A 780 g tabletop walking robot needs the plate that forms its trunk, 1,000 a year, for indoor use with frequent falls. Measured from the plate's centre, with x sideways, two leg brackets with 50 × 20 mm webs bolt up from below at x = ±49, each with four M3 threads on a 10 mm square, and must point straight ahead within 0.5°; an 82 × 60 mm circuit board stands above on M3 posts at (±36.5, ±26); and at each end an angle sits on top with M3 holes at (±85, 0) and (±78, ±7), its heel at x = ±93, flush with the plate's end, where an upright 56 mm wide covers the edge. When the robot stands on one leg, its whole weight acts 49 mm from that leg.

The standing load is a bending moment of 7.65 N × 49 mm = 375 N mm at the hip holes. A flat sheet does this job, so I laser-cut it from 4 mm cast acrylic. Across two hip holes, 49.8 mm of width remains, and the stress is 375 / 133 = 2.8 MPa, far below what acrylic bears.

Falls are not in that sum. Acrylic is brittle and breaks at about 70 MPa, so a blow of 25 times the standing load cracks the plate, and a smaller one may, since the holes concentrate stress. Before the 1,000 are cut, a complete robot must be knocked over repeatedly to the front, back and both sides. If the deck cracks, it must be milled from 4 mm polycarbonate instead.

The deck is 186 × 56 mm, to match the uprights. At that width the post holes would leave only 0.3 mm to the edge, so the middle 86 mm widens to 65 mm. That also covers the board's outline.

The leg's direction depends on the hip holes. They are drilled 3.1 mm in a jig, but M3 screws measure only 2.87 to 2.98 mm: up to 0.115 mm of play each way at 7.1 mm from the bracket's centre is 0.9°, more than the 0.5° allowed. So the holes alone don't point the legs. The front edges of both webs must be held against one straightedge while the eight hip screws are tightened; the same play, now 54 mm from the plate's centre, then turns the pair by only 0.12°. The angle and post holes set no direction that matters, so they are 3.4 mm and go together easily.

The model, in CadQuery:

```python
"""Deck."""

import cadquery as cq

SIDES = (1, -1)
LEG_X = 49
M3_FREE = 3.4
M3_FITTED = 3.1  # hip holes, drilled in a jig; the screws alone leave each leg up to 0.9 degrees of turn, so align the brackets while tightening
HOLE_CIRCLE = 14
DIAMOND = [(HOLE_CIRCLE / 2 * c, HOLE_CIRCLE / 2 * s) for c, s in ((1, 0), (0, 1), (-1, 0), (0, -1))]
ACRYLIC = 4
DECK_L, DECK_W, DECK_R = 186, 56, 2
APRON_L, APRON_W, APRON_R = 86, 65, 3
HIP_BOLTS = [(5 * a, 5 * b) for a in SIDES for b in SIDES]
ANGLE_FOOT = 15
ANGLE_SCREWS = [(s * (DECK_L / 2 - ANGLE_FOOT + x), y) for s in SIDES for x, y in DIAMOND if x >= 0]  # the fourth hole lies over the hip bracket
POSTS = [(36.5 * a, 26 * b) for a in SIDES for b in SIDES]

apron = (
    cq.Workplane("XY")
    .box(APRON_L, APRON_W, ACRYLIC, centered=(True, True, False))
    .edges("|Z")
    .fillet(APRON_R)
)

deck = (
    cq.Workplane("XY")
    .box(DECK_L, DECK_W, ACRYLIC, centered=(True, True, False))
    .edges("|Z")
    .fillet(DECK_R)
    .union(apron)
    .edges("|Z")
    .filter(lambda e: abs(abs(e.Center().x) - APRON_L / 2) + abs(abs(e.Center().y) - DECK_W / 2) < 0.01)
    .fillet(1)
    .faces(">Z")
    .workplane(origin=(0, 0, ACRYLIC))
    .pushPoints([(s * LEG_X + x, y) for s in SIDES for x, y in HIP_BOLTS])
    .hole(M3_FITTED)
    .faces(">Z")
    .workplane(origin=(0, 0, ACRYLIC))
    .pushPoints(ANGLE_SCREWS + POSTS)
    .hole(M3_FREE)
)

result = deck
```
